This is the lower half of a drone's slide-in battery, up to the seam at z 25 where a lid is joined on; plastic round the cells must meet UL 94 V-0. Measured from the ground and the craft's middle, the bay runs from y −8.7 to its mouth at y 60, widening from x ±18.5 to ±19.1, with its floor falling from z 15.0 to 14.4; rails stand in to x ±16.45 at the front and ±17.05 at the mouth, centred on z 26.5 and 2.2 to 1.0 mm thick, and the side walls have notches for a catch from y 54.2 to 58.1, out to x ±20.3 and up to z 25.2. It holds two stacked cells of 30 × 60 × 8.1 mm from y 0, with tabs at x ±10, and an upright board 29.6 mm wide and 1.0 mm thick at y −3 to −4; the 80 g pack must lock, come out by hand with a pinch under 8 N, and refuse to enter upside down (60,000 a year).

Latches, keys and cell seats all fit into one moulding, in the V-0 grade of PC-ABS that the cells call for. Walls are 0.95 mm, so the grade must be listed as V-0 at that thickness or less; many are listed only from 1.5 mm. The outside is a wedge like the bay, so the pack slides freely until it is nearly home.

On each side a leaf springs from the wall at y 45.5 and ends in a ribbed pad behind the mouth. Its catch drops into the bay's notch. The leaf is 1.4 mm thick at the root and 1.0 mm at the end. Moving the pad by the 2.4 mm that frees the catch takes about 4 N and strains the root by about 1.2%. The same pinch grips the pack for pulling.

A key on each side runs under the rail; with the pack upside down it hits the rail's end.

A 1 mm bulkhead with slots for the tabs parts the cells from the board, and ribs hold the board upright. Small tongues locate the lid for welding. A flat seam would give an ultrasonic weld nothing to melt first, so a ridge 0.3 mm high runs along the middle of the wall, 0.35 mm wide at the foot and 0.05 mm at the tip. It is left out over the middle 9.6 mm of the front wall, where the lid is open for the battery's plug. The lid's own edge stays flat.

The part in build123d (millimetres):

```python
"""Battery case."""

import math
from build123d import *

DRAFT, DEEP_DRAFT = 1.0, 0.6
BELLY_SEAM = 13.2
HULL_X = 20.5
HULL_REAR = 60.0
TAIL_Y = 66.5
BAY_Y = (-8.7, HULL_REAR)
BAY_FLOOR = (15.0, 14.4)
BAY_ROOF = (35.0, 35.6)
BATTERY_PLAY = 0.2
BATTERY_SEAM = 25.0
CASE_WALL = 0.95
LID_WALL = 1.0
WELD_RIDGE, WELD_GAP = (0.35, 0.3), 4.8  # width at the foot and height; x at which it ends beside the lid's opening for the plug
PACK_X, PACK_TAIL_X, PACK_KEY = 16.25, 15.0, (18.3, -6)  # the keys run under the rails, and meet their ends if the pack is upside down
LATCH_ROOT = 45.5
LATCH_END = 68.0
LATCH_TOP = BATTERY_SEAM - 0.4
LATCH_INNER, LATCH_OUTER, GRIP_RIBS = (17.35, 17.9), (18.75, 18.9), (62, 64.2, 66.4)  # at the root and at the far end
CATCH_Y, CATCH_X = 57.8, 19.95
CELL, CELL_Y, CELL_Z = (30, 60, 8.1), 0.0, 16.25  # with its tape; 1.4 to 2 mm stay free under the lid, a tenth of the stack, for the cells to swell
CELL_TAB, BULKHEAD_Y = (10, 4.3), (-1.2, -0.2)  # the tabs' lands, from the middle of the battery board
BOARD_T = 1.0
BATTERY_BOARD_Y = -3.0


def slope(degrees):
    return math.tan(math.radians(degrees))


def between(table, x, column=1):
    """Reads a table of rows at x, along straight lines."""
    a, b = next(((a, b) for a, b in zip(table, table[1:]) if x <= b[0]), table[-2:])
    return a[column] + (b[column] - a[column]) * (x - a[0]) / (b[0] - a[0])


def whole(half):
    """A symmetric outline from its left half."""
    return [*half, *((-c[0], *c[1:]) for c in reversed(half) if c[0])]


def rectangle(x0, x1, y0, y1, r=0):
    return [(x0, y0, r), (x1, y0, r), (x1, y1, r), (x0, y1, r)]


def moved_in(corners, inset):
    """The corners of an outline that lies further in, each with +1 if it is an outside corner."""
    points = [Vector(c[0], c[1]) for c in corners]
    hand = math.copysign(1, sum(a.cross(b).Z for a, b in zip(points, points[1:] + points[:1])))
    out = []
    for a, b, c in zip(points[-1:] + points[:-1], points, points[1:] + points[:1]):
        u, v = (Vector(0, 0, hand).cross(w.normalized()) for w in (b - a, c - b))
        out.append((b + (u + v) * (inset / (1 + u.dot(v))), math.copysign(1, u.cross(v).Z * hand)))
    return out


def outline(corners, z=0.0, inset=0.0):
    """A closed wire through corners (x, y) or (x, y, radius)."""
    moved = moved_in(corners, inset)
    points, ends = [p + Vector(0, 0, z) for p, _ in moved], []
    for k, (b, corner) in enumerate(zip(points, corners)):
        u, v = (b - points[k - 1]).normalized(), (points[(k + 1) % len(points)] - b).normalized()
        run = max(corner[2] - inset * moved[k][1], 0.1) * slope(u.get_angle(v) / 2) if corner[2:] and corner[2] else 0
        ends.append((b - u * run, b + v * run, u, run))
    edges = []
    for (start, end, way, run), after in zip(ends, ends[1:] + ends[:1]):
        edges += ([Edge.make_tangent_arc(start, way, end)] if run else []) + [Edge.make_line(end, after[0])]
    return Wire(edges)


def stack(corners, *levels):
    """A solid of one outline through levels (z, inset)."""
    return Solid.make_loft([outline(corners, z, inset) for z, inset in levels], ruled=True)


def drafted(corners, z0, z1, inset=0.0, draft=DRAFT):
    """A prism that has its size at z0 and narrows toward z1."""
    return stack(corners, (z0, inset), (z1, inset + abs(z1 - z0) * slope(draft)))


def block(x0, x1, y0, y1, z0, z1):
    return Solid.make_box(abs(x1 - x0), abs(y1 - y0), abs(z1 - z0), Plane((min(x0, x1), min(y0, y1), min(z0, z1))))


def along_x(profile, x0, x1):
    """A prism from a profile of (y, z)."""
    return Solid.extrude(Plane.YZ.offset(x0) * Face(outline(profile)), (x1 - x0, 0, 0))


def both(*solids):
    """The solids and their mirror images on the right side."""
    return [*solids, *(s.mirror(Plane.YZ) for s in solids)]


def cut(*solids):
    add(list(solids), mode=Mode.SUBTRACT)


def battery_body(inset=0.0, flange=False):
    """The pack's outside, a wedge like its bay; inset gives the room inside. The lid's flange closes the mouth and stops the pack."""
    at = lambda size, y: between(list(zip(BAY_Y, size)), y)
    tail = [(PACK_X, HULL_REAR + 0.1), (HULL_X - 0.2, HULL_REAR + 0.1, 0.4), (16.6, TAIL_Y, 2)] if flange else [(PACK_X, HULL_REAR - 0.5), (PACK_TAIL_X, TAIL_Y, 2.5)]
    plan = whole([(PACK_X, BAY_Y[0] + 0.7, 1.5), *tail])
    lean = 12 * slope(DEEP_DRAFT)
    gap = BATTERY_PLAY + inset
    wedge = [(y, at(BAY_FLOOR, y) + gap) for y in (-10, 70)] + [(y, at(BAY_ROOF, y) - gap) for y in (70, -10)]
    return stack(plan, (BATTERY_SEAM - 12, inset + lean), (BATTERY_SEAM, inset), (BATTERY_SEAM + 12, inset + lean)) & along_x(wedge, -30, 30)


def battery_floor(y):
    return between(list(zip(BAY_Y, BAY_FLOOR)), y) + BATTERY_PLAY


def bulkhead(root):
    """The wall between cells and board, from the seam to the floor or roof, with slots for the tabs; its ribs and two guides hold the board."""
    (y0, y1), back, way = BULKHEAD_Y, BATTERY_BOARD_Y + 0.2, math.copysign(1, root - BATTERY_SEAM)
    x, z = CELL_TAB
    wall = drafted(whole([(5.6, y0), (5.6, back), (6.6, back), (6.6, y0), (13.9, y0), (13.9, back), (PACK_X - 0.5, back), (PACK_X - 0.5, y1)]), BATTERY_SEAM, root, 0, -0.5)
    slots = both(drafted(rectangle(x - 2.7, x + 2.7, y0 - 1, y1 + 1), BATTERY_SEAM - way, BATTERY_SEAM + way * (z + 1)))
    front = BATTERY_BOARD_Y - BOARD_T - 0.15
    return [wall - slots, *both(drafted(rectangle(13.9, PACK_X - 0.5, front - 1.15, front), root, BATTERY_SEAM + way * 4, -0.05, 0.5))]


def latch():
    """The left leaf, outside the case's wall, with its catch and ribbed pad. Pinching both pads with 4 N frees the pack and gives the grip to draw it."""
    outer, pad = LATCH_OUTER[1], HULL_X - 0.3
    catch = [(outer - 0.05, CATCH_Y - 3), (CATCH_X, CATCH_Y - 0.5), (CATCH_X, CATCH_Y), (outer, CATCH_Y)]
    ribs = [(pad + rise, y + along) for y in GRIP_RIBS for rise, along in ((0, -0.7), (0.6, -0.35), (0.6, 0.35), (0, 0.7))]
    plan = [(PACK_X - 0.5, LATCH_ROOT - 2.4), (LATCH_OUTER[0] - 1, LATCH_ROOT - 2.4), (LATCH_OUTER[0], LATCH_ROOT - 1), *catch, (outer, HULL_REAR + 0.4), (pad, HULL_REAR + 0.7), *ribs,
            (pad, LATCH_END, 0.6), (LATCH_INNER[1], LATCH_END, 0.6), (LATCH_INNER[0], LATCH_ROOT, 0.5), (PACK_X - 0.5, LATCH_ROOT)]
    return drafted(plan, LATCH_TOP, battery_floor(LATCH_ROOT) + 0.4, 0, 0.55)


def weld_ridge():
    """Melts first as the lid is welded on. It follows the middle of the wall, rooted 0.1 deep, and is left out where the lid is open for the plug."""
    wide, high = WELD_RIDGE
    plan = whole([(PACK_X, BAY_Y[0] + 0.7, 1.5), (PACK_X, HULL_REAR - 0.5), (PACK_TAIL_X, TAIL_Y, 2.5)])  # as the pack's outside
    outside = stack(plan, *((BATTERY_SEAM + z, CASE_WALL / 2 - (wide - z) / 2) for z in (-0.1, high)))
    inside = stack(plan, *((BATTERY_SEAM + z, CASE_WALL / 2 + (wide - z) / 2) for z in (-0.2, high + 0.1)))
    return outside - [inside, block(-WELD_GAP, WELD_GAP, BAY_Y[0], 0, BATTERY_SEAM - 1, BATTERY_SEAM + 1)]


low, (key_x, key_y) = battery_floor(0) + 0.4, PACK_KEY
with BuildPart() as case:
    add(battery_body() & block(-30, 30, -20, 80, 0, BATTERY_SEAM))
    cut(battery_body(CASE_WALL))
    add(bulkhead(low))
    add(both(*(block(x, x + 3.5, CELL_Y + 3, CELL_Y + CELL[1] - 2, low - 0.1, CELL_Z) for x in (2, 9))))  # lands for the cells' tape
    key = [(PACK_X - 0.5, key_y), (key_x - 1, key_y), (key_x, key_y + 1.2), (key_x, key_y + 2.2), (PACK_X - 0.5, key_y + 2.2)]
    add(both(latch(), drafted(key, BATTERY_SEAM, low, 0, DEEP_DRAFT)))
    x, y, front = PACK_TAIL_X - 0.55, CELL_Y + CELL[1] + 0.6, BAY_Y[0] + LID_WALL + 0.8  # tongues that locate the lid, each on a rib
    for tongue, rib in (((x - 1, x, y, y + 2.6), (x - 1, x + 2, y, y + 2.6)), ((8, 12.5, front, front + 1), (8, 12.5, front - 2, front + 1))):
        add(both(stack(rectangle(*tongue), (BATTERY_SEAM, 0), (BATTERY_SEAM + 0.7, 0.02), (BATTERY_SEAM + 1, 0.2)),
                 (drafted(rectangle(*rib), BATTERY_SEAM, BELLY_SEAM, 0, -DEEP_DRAFT) & battery_body(0.4)).solid()))
    add(weld_ridge())

result = case.part
```
